This is the frame of a robot's fingertip. Origin on its pivot, z toward the tip, y along the pivot, +x the gripping side. The finished tip is 24 mm wide and ends at z = 50.

It straddles a knuckle of 11 mm radius and 18.2 mm width, and bends from 45 degrees back to 90 forward. On the +y side a reducer's output ends at y = 9.4, with three M1.6 threads on a 10 mm circle; it drives the tip with up to 1 N m. Pivot pins, 5 mm across, are held in both sides, with their flanges bearing at y = ±12.

A soft pad is glued on the plane x = 4.5, from z = 13 to 49. Behind the frame comes a solid resin shell whose back falls from x = -8.6 at z = 16 to x = 0 at the end; it needs two M1.6 threads at z = 23 and 38. Sixty a year.

The frame has to hold a knuckle between thin cheeks and back a pad almost to the tip. That gives a fork with a tongue, milled from 7075-T6 in four set-ups.

The cheeks stand 18.8 mm apart, 0.3 mm clear of the knuckle on each side, and reach out to the full 24 mm, so each is 2.6 mm thick. The slot ends at z = 12.6, 1.6 mm beyond the knuckle. Pin holes are 0.02 mm under size for a press fit.

The reducer drives one cheek through three M1.6 screws, about 67 N each at 1 N m. Their heads are sunk 1.5 mm.

The tongue is 14 x 4 mm, flush with the pad's plane, and ends at z = 44, so the shell can close round it. A push of 22 N near the tip bends its root at about 16 MPa, where a 2.5 mm fillet leads into the fork. Four millimetres also give the shell's screws enough thread.

CAD program (build123d, mm):

```python
"""Fingertip fork."""

import math
from functools import cache
from types import SimpleNamespace as Sizes
from build123d import *

CLEAR = {1.6: 1.8, 2: 2.4, 2.5: 2.9, 3: 3.4, 4: 4.5, 5: 5.5, 6: 6.6, 12: 13.5}
SINK = {1.6: 3.3, 2: 4.3, 2.5: 5, 3: 6.2, 4: 8, 5: 9.5}
PIN_PRESS = -0.02
KNUCKLE_R = 11
FINGER_HALF = 12
EAR_IN = 9.4
LINK_START = 11.6
FINGER_SIDE = 4.5
TIP_SLOT, TIP_NECK, TIP_TONGUE, TIP_SCREWS = 12.6, 16, (7, 44, 4), [(0, 23), (0, 38)]
TIP_ROWS = [(16, -8.6, 12), (24, -7, 11.8), (32, -5.8, 11.4), (40, -4.8, 10.6), (46, -3.8, 8.8), (49, -2.2, 6), (50, 0, 3)]
PIVOT_HEAD = 5
SLOT_R = 2.5
TIP_GEAR = Sizes(d=20, back=-0.9, out=14, pcd=10, ratio=100, lug=13.2, lug_half=2.5, lug_y=7.6)
ADD = Mode.ADD
CUT = Mode.SUBTRACT


def polar(r, angle, at=(0, 0)):
    return at[0] + r * math.cos(math.radians(angle)), at[1] + r * math.sin(math.radians(angle))


def ring(pcd, count, at=(0, 0), start=None):
    """A bolt circle, straddling the axes unless it has a start angle."""
    return [polar(pcd / 2, (180 / count if start is None else start) + 360 * k / count, at) for k in range(count)]


def spot(axis, at, h):
    return Vector(*{"x": (h, *at), "y": (at[0], h, at[1]), "z": (*at, h)}[axis])


def on(axis, h):
    return {"x": Plane.YZ.offset(h), "y": Plane.XZ.offset(-h), "z": Plane.XY.offset(h)}[axis]


def outline(corners):
    """A polygon of (u, v) or (u, v, corner radius)."""
    points, runs = [Vector(c[0], c[1]) for c in corners], []
    for k, (c, p) in enumerate(zip(corners, points)):
        a, b = (points[k - 1] - p).normalized(), (points[(k + 1) % len(points)] - p).normalized()
        r, half = c[2] if len(c) > 2 else 0, math.radians(a.get_angle(b)) / 2
        runs.append([p + a * (r / math.tan(half)), p + (a + b).normalized() * (r / math.sin(half) - r), p + b * (r / math.tan(half))] if r else [p])
    edges = []
    for run, after in zip(runs, runs[1:] + runs[:1]):
        edges += [Edge.make_three_point_arc(*run)] if len(run) > 1 else []
        edges += [Edge.make_line(run[-1], after[0])] if (run[-1] - after[0]).length > 1e-6 else []
    return Face(Wire(edges))


def rect(u0, u1, v0, v1, r=0):
    return outline([(u0, v0, r), (u1, v0, r), (u1, v1, r), (u0, v1, r)])


def chain(*points):
    """A closed outline; a point in a list of its own is the middle of an arc."""
    edges, start, middle = [], points[0], None
    for p in (*points[1:], points[0]):
        if isinstance(p, list):
            middle = p[0]
            continue
        edges.append(Edge.make_three_point_arc(start, middle, p) if middle else Edge.make_line(start, p))
        start, middle = p, None
    return Face(Wire(edges))


def prism(face, axis, a, b, mode=ADD):
    return extrude(on(axis, a) * face, amount=abs(b - a), dir=spot(axis, (0, 0), math.copysign(1, b - a)), mode=mode)


def turned(profile, axis="z", places=((0, 0),), mode=ADD):
    """Revolves a profile of (diameter, height) about each place."""
    face = Face(Wire.make_polygon([spot(axis, (d / 2, 0), h) for d, h in profile]))
    solid = Solid.revolve(face, 360, Axis((0, 0, 0), spot(axis, (0, 0), 1)))
    return add([solid.moved(Location(spot(axis, p, 0))) for p in places], mode=mode)


def rod(d, axis, a, b, places=((0, 0),), mode=ADD):
    return turned([(0, a), (d, a), (d, b), (0, b)], axis, places, mode)


def drill(d, axis, a, b, places=((0, 0),)):
    return rod(d, axis, a, b, places, CUT)


def counterbore(m, axis, top, floor, end, places):
    return turned([(0, top), (SINK[m], top), (SINK[m], floor), (CLEAR[m], floor), (CLEAR[m], end), (0, end)], axis, places, CUT)


def tongue(play=0):
    """The fingertip's tongue from the side, with its root fillet."""
    back, end = FINGER_SIDE - TIP_TONGUE[2], TIP_TONGUE[1] + play
    return outline([(FINGER_SIDE, TIP_NECK - 1), (FINGER_SIDE, end), (back, end), (back, TIP_NECK + play, SLOT_R), (back - 4, TIP_NECK + play), (back - 4, TIP_NECK - 1)])


@cache
def make_fingertip_fork():
    r, (half, _, t) = KNUCKLE_R, TIP_TONGUE
    with BuildPart() as fork:
        prism(chain((FINGER_SIDE, TIP_NECK), (TIP_ROWS[0][1], TIP_NECK), polar(r, 171), [(0, -r)], polar(r, 20), (FINGER_SIDE, LINK_START)), "y", -FINGER_HALF, FINGER_HALF)
        prism(rect(-EAR_IN, EAR_IN, -2 * r, TIP_SLOT, SLOT_R), "x", -r, r, CUT)
        prism(tongue(), "y", -half, half)
        drill(PIVOT_HEAD + PIN_PRESS, "y", -FINGER_HALF, FINGER_HALF)
        counterbore(1.6, "y", FINGER_HALF, FINGER_HALF - 1.5, EAR_IN, ring(TIP_GEAR.pcd, 3, start=90))
        drill(1.6, "x", FINGER_SIDE - t, FINGER_SIDE, TIP_SCREWS)
    return fork.part


result = make_fingertip_fork()
```
